Closing the drive end of a positioning stage, this part holds the screw's thrust bearings against 883 N either way; 800 a year. Distances run outward from its joint with the base, heights from the stage's underside. The bearing pair, 26 mm across and 16 long, starts 1 mm in at z 23.7, held by a retainer on M3 screws at y ±18.5, z 19.2 and 28.2. A 16 mm hexagon lock nut turns from 19 to 25 mm out, with a set screw reached from below at 22. M4 screws at (y, z) ±42.5, 32 and ±35, 6.2 and 4 mm dowels at ±25, 5 join the base, whose side slots at z 5.7 and 22.9 must stay open. Stop posts with 5 mm spigots at ±29, 28 bring 2.75 kN each. A cover of 18.5 mm inner radius about the screw, with flat lips out to y ±24 whose undersides lie at z 34, slides on from the base side; its clamp takes M3 screws at y ±29, z 37, 8.5 out. A motor mount needs a 28 mm register and M4 threads at y ±23, z 7 and 30.

Bearing seat and motor register must share one axis, so I mill the cap and its housing as one piece from 6061-T6 flat bar. At 800 a year a casting die would not pay, and the bores would need machining anyway.

The flange is 11.5 mm thick and the housing stands 13.5 mm further out, ending level with the lock nut. The 26 mm seat is 17 mm deep and stops at a shoulder with a 21.5 mm opening, wide enough for the nut. Between the seat and the 5.5 mm deep register a 2.5 mm web remains; in shear the thrust alone puts 883 / (π × 26 × 2.5) = 4.3 MPa on it.

A 4 mm slot in the underside of the housing lets a key reach the set screw. The flange is notched at both side slots so that nuts can slide in. A 2.5 mm chamfer round the cover's seat lifts the cover's drooping nose as it arrives. The M4 heads sit in counterbores 4.6 mm deep.

The model, in build123d:

```python
"""Drive cap."""

import math
from build123d import *

WIDTH, HEIGHT = 95, 47.3
AXIS_Z = 23.7  # height of the ball screw
DECK_Z = 37  # top of the base and of the flange
TRACK_Y = 29  # stop posts and clamp screws, to each side of the ball screw
PITCH = {2.5: 0.45, 3: 0.5, 4: 0.7, 5: 0.8, 6: 1}
CLEARANCE = {2.5: 2.9, 3: 3.4, 4: 4.5}
TAP_LEAD, CHIP_ROOM = 2, 2  # pitches of thread past a screw's tip, and of drilled hole past the thread
DRILL_POINT = 118
LEAD_IN = 0.4  # chamfer at the mouth of a seat
LIP_Z = 34  # underside of the cover's lips
EDGE_R, DIE_R = 1.2, 0.4
END_SCREWS = [(side * y, z) for y, z in ((42.5, 32), (35, 6.2)) for side in (-1, 1)]
END_BORE_D = 8
END_BORE_DEPTH = 4.6
DOWELS = [(-25, 5), (25, 5)]
DOWEL_L = 12
DOWEL_SUNK = 7.5
DOWEL_SLIP_D = 4.02
DOME_R = 20.2
DOME_INNER_R = 18.5
COVER_RAMP = 2.5  # chamfer on the drive cap that lifts the cover's drooping nose onto its seat
CLAMP_W = 6
CLAMP_T = 1.5
CLAMP_SCREW_L = 6
CAP_T, CAP_UNDER_Z = 11.5, 0.5
NOTCH_Y, TOE_NOTCH_Z, SENSOR_NOTCH_Z = 42.7, 10.5, (18.5, 27.3)
CORNER_R = 1.6  # inside corners of the notches
COVER_SEAT_Y = 25.7
HOUSING_L, HOUSING_W, HOUSING_Z = 13.5, 58, 36.3
HOUSING_BLEND_R = 3.2  # at the feet of its dome
PILOT_D, PILOT_DEPTH, KEYWAY_W = 28, 5.5, 4  # register for a motor mount, and the way to the lock nut's screw
MOTOR_HOLES = [(y, z) for y in (-23, 23) for z in (7, 30)]  # M4 for a motor mount
MOTOR_THREAD = 8
POSTS = [(-TRACK_Y, 28), (TRACK_Y, 28)]
SPIGOT_D = 5
SPIGOT_L = 5
FIXED_BEARING = (10, 26, 8)
BEARING_SUNK, SHOULDER_D = 1, 21.5
RETAINER_T = 6
RETAINER_HOLES, RETAINER_SCREW_L = [(y, z) for y in (-18.5, 18.5) for z in (-4.5, 4.5)], 12
PAIR_L = 2 * FIXED_BEARING[2]
CLAMP_THREAD = CLAMP_SCREW_L - CLAMP_T + TAP_LEAD * PITCH[3]
RETAINER_THREAD = RETAINER_SCREW_L - RETAINER_T + TAP_LEAD * PITCH[3]
DOWN = (Align.CENTER, Align.CENTER, Align.MAX)


def symmetric(half):
    """A face from its right half: corners (across, up, radius), listed from the bottom upward."""
    corners = half + [(-u, v, r) for u, v, r in reversed(half)]
    with BuildSketch() as face:
        Polygon(*[c[:2] for c in corners], align=None)
        for radius in sorted({c[2] for c in corners} - {0}):
            fillet(near(face, [c[:2] for c in corners if c[2] == radius]), radius)
    return face.sketch


def near(sketch, points):
    return [sketch.vertices().sort_by_distance((*p, 0))[0] for p in points]


def dome_feet(radius, z):
    """Where a circle about the screw crosses the height z."""
    y = math.sqrt(radius**2 - (z - AXIS_Z) ** 2)
    return [(-y, z), (y, z)]


def on_end(x, way, points):
    """Places on an end face at x that looks along way, for points (y, z)."""
    return [Location((x, y, z), (0, 90 * way, 0)) for y, z in points]


def on_top(z, points):
    return [Location((x, y, z)) for x, y in points]


def point_length(d):
    return d / 2 / math.tan(math.radians(DRILL_POINT / 2))


def blind_hole(d, depth, core, drilled, mouth=0):
    """A hole down from z = 0: d across to depth, then the drill's core to drilled, and its point."""
    rim = [(d / 2 + mouth, 0), (d / 2, -mouth)] if mouth else [(d / 2, 0)]
    with BuildPart() as hole:
        with BuildSketch(Plane.XZ):
            Polygon((0, 0), (0, -drilled - point_length(core)), *dict.fromkeys([(core / 2, -drilled), (core / 2, -depth)]), (d / 2, -depth), *reversed(rim), align=None)
        revolve(axis=Axis.Z)
    return hole.part


def tapped(d, depth, room=CHIP_ROOM):
    return blind_hole(d, depth, d - PITCH[d], depth + room * PITCH[d])


def reamed(d, depth, room=0.6):
    return blind_hole(d, depth, round(d - 0.2, 1), depth + room, LEAD_IN)


def seat(d, depth):
    """A flat-bottomed bore down from z = 0, with its lead-in."""
    with BuildPart() as bore:
        Cylinder(d / 2, depth, align=DOWN)
        Cone(d / 2, d / 2 + LEAD_IN, LEAD_IN, align=DOWN)
    return bore.part


def cap_outline():
    """Notched so that nuts slide into the base's slots; the top is the cover's seat."""
    side, (low, high) = WIDTH / 2, SENSOR_NOTCH_Z
    with BuildSketch() as outline:
        add(symmetric(
            [(NOTCH_Y, CAP_UNDER_Z, CORNER_R), (NOTCH_Y, TOE_NOTCH_Z, CORNER_R), (side, TOE_NOTCH_Z, DIE_R), (side, low, DIE_R), (NOTCH_Y, low, CORNER_R)]
            + [(NOTCH_Y, high, CORNER_R), (side, high, DIE_R), (side, DECK_Z, EDGE_R), (COVER_SEAT_Y, DECK_Z, DIE_R), (COVER_SEAT_Y, LIP_Z, CORNER_R)]
        ))
        with Locations((0, AXIS_Z)):
            Circle(DOME_INNER_R)
        fillet(near(outline, dome_feet(DOME_INNER_R, LIP_Z)), CORNER_R)
    return outline.sketch


def housing_outline():
    with BuildSketch() as outline:
        add(symmetric([(HOUSING_W / 2, CAP_UNDER_Z, EDGE_R), (HOUSING_W / 2, HOUSING_Z, EDGE_R)]))
        with Locations((0, AXIS_Z)):
            Circle(DOME_R)
        fillet(near(outline, dome_feet(DOME_R, HOUSING_Z)), HOUSING_BLEND_R)
    return outline.sketch


DOWEL_POCKET = DOWEL_L - DOWEL_SUNK + 1


def end_cap(way):
    """The flange and its holes. The face that meets the base lies at x = 0, and the cap stands out along way, here -x."""
    with BuildPart() as cap:
        extrude(Plane.YZ * cap_outline(), amount=CAP_T, dir=(way, 0, 0))
        with Locations(on_end(way * CAP_T, way, END_SCREWS)):
            CounterBoreHole(CLEARANCE[4] / 2, END_BORE_D / 2, END_BORE_DEPTH, CAP_T)
        with Locations(on_end(0, -way, DOWELS)):
            add(reamed(DOWEL_SLIP_D, DOWEL_POCKET), mode=Mode.SUBTRACT)
        with Locations(on_end(0, -way, POSTS)):
            add(reamed(SPIGOT_D, SPIGOT_L + 0.5), mode=Mode.SUBTRACT)
        with Locations(on_top(DECK_Z, [(way * (CAP_T - CLAMP_W / 2), y) for y in (-TRACK_Y, TRACK_Y)])):
            add(tapped(3, CLAMP_THREAD), mode=Mode.SUBTRACT)
    return cap.part


def over_cover_seat():
    """The room that keeps CORNER_R from the cover's seat."""
    with BuildSketch() as room:
        add(symmetric([(COVER_SEAT_Y - CORNER_R, LIP_Z + CORNER_R, 0), (COVER_SEAT_Y - CORNER_R, HEIGHT, 0)]))
        with Locations((0, AXIS_Z)):
            Circle(DOME_INNER_R + CORNER_R, mode=Mode.SUBTRACT)
    return room.sketch


face_x, axis = -CAP_T - HOUSING_L, [(0, AXIS_Z)]
with BuildPart() as cap:
    add(end_cap(-1))
    extrude(Plane.YZ.offset(-CAP_T) * housing_outline(), amount=HOUSING_L, dir=(-1, 0, 0))
    with BuildSketch(Plane.YZ):  # ramp for the cover
        offset(over_cover_seat(), CORNER_R + COVER_RAMP)
    extrude(amount=-COVER_RAMP - LEAD_IN, taper=45, mode=Mode.SUBTRACT)
    with Locations(on_end(0, 1, axis)):  # seat of the bearing pair
        add(seat(FIXED_BEARING[1], BEARING_SUNK + PAIR_L), mode=Mode.SUBTRACT)
        Hole(SHOULDER_D / 2)
    with Locations(on_end(0, 1, [(y, AXIS_Z + z) for y, z in RETAINER_HOLES])):
        add(tapped(3, RETAINER_THREAD), mode=Mode.SUBTRACT)
    with Locations(on_end(face_x, -1, axis)):
        add(seat(PILOT_D, PILOT_DEPTH), mode=Mode.SUBTRACT)
    with Locations((face_x, 0, AXIS_Z)):
        Box(PILOT_DEPTH, KEYWAY_W, AXIS_Z, align=(Align.MIN, Align.CENTER, Align.MAX), mode=Mode.SUBTRACT)
    with Locations(on_end(face_x, -1, MOTOR_HOLES)):
        add(tapped(4, MOTOR_THREAD), mode=Mode.SUBTRACT)

result = cap.part
```
